- This is the permanent hinge pin of a drive chain for karts and small machines.
- It is held by two plates, 1.25 mm thick, with 3.54 mm holes. Their outer faces lie 5.04 mm either side of the chain's middle plane. It must not turn in them, and they must not creep off its ends.
- Between them it swings in a bush 7.28 mm long, with a bore of 3.68 mm that narrows to 3.64 at the ends. It needs 0.04 to 0.10 mm of play.
- The plates pull one way and the bush the other: 2,150 N in work, at least 7,900 N before breaking.
- An owner with a common chain tool must be able to push it out.
- Dusty, sometimes dry running. 31.6 million a year.

A diameter of 3.58 mm serves both neighbours: 0.04 mm of grip in the plates and 0.06 to 0.10 mm of play in the bush. Load crosses the pin at two sections of 10.07 mm² each, so 7,900 N gives 390 MPa in shear. Hardened 16MnCr5 carries about 700.

The bore rubs on it, so it is case hardened all over and ground. It starts as a plain cylinder cropped from wire, the cheapest form at this volume.

The press fit holds the plates, and riveted rims back them up. At 12.0 mm long, the pin stands 0.96 mm out of each plate. There it flares from 3.58 to 3.75 mm. A full rivet head would crack the hard skin and would not push back through the plate. The ends are rounded to 0.25 mm.

The model, in FreeCAD:

```python
"""Pin. Riveting flares the rim of each end; the press fits hold the plates, and the rims back them up."""

import FreeCAD as App
import Part
from FreeCAD import Vector

INNER_WIDTH = 4.78
PLATE_T = 1.25
SIDE_PLAY = 0.15  # between an inner and an outer plate
INNER_Z = (INNER_WIDTH + PLATE_T) / 2
OUTER_Z = INNER_Z + PLATE_T + SIDE_PLAY
OUTER_FACE = OUTER_Z + PLATE_T / 2
PIN_D, PIN_L = 3.58, 12.0
RIVET_D, RIM_L = 3.75, 0.4  # the riveted rim, across and along the pin
END_R = 0.25

profile = Part.makePolygon([
    Vector(0, 0, -PIN_L / 2),
    Vector(RIVET_D / 2, 0, -PIN_L / 2),
    Vector(RIVET_D / 2, 0, -PIN_L / 2 + RIM_L),
    Vector(PIN_D / 2, 0, -OUTER_FACE),
    Vector(PIN_D / 2, 0, OUTER_FACE),
    Vector(RIVET_D / 2, 0, PIN_L / 2 - RIM_L),
    Vector(RIVET_D / 2, 0, PIN_L / 2),
    Vector(0, 0, PIN_L / 2),
    Vector(0, 0, -PIN_L / 2),
])
pin = Part.Face(profile).revolve(Vector(0, 0, 0), Vector(0, 0, 1), 360)
end_edges = [e for e in pin.Edges if abs(abs(e.CenterOfMass.z) - PIN_L / 2) < 1e-4]
result = pin.makeFillet(END_R, end_edges)
Part.show(result)
```
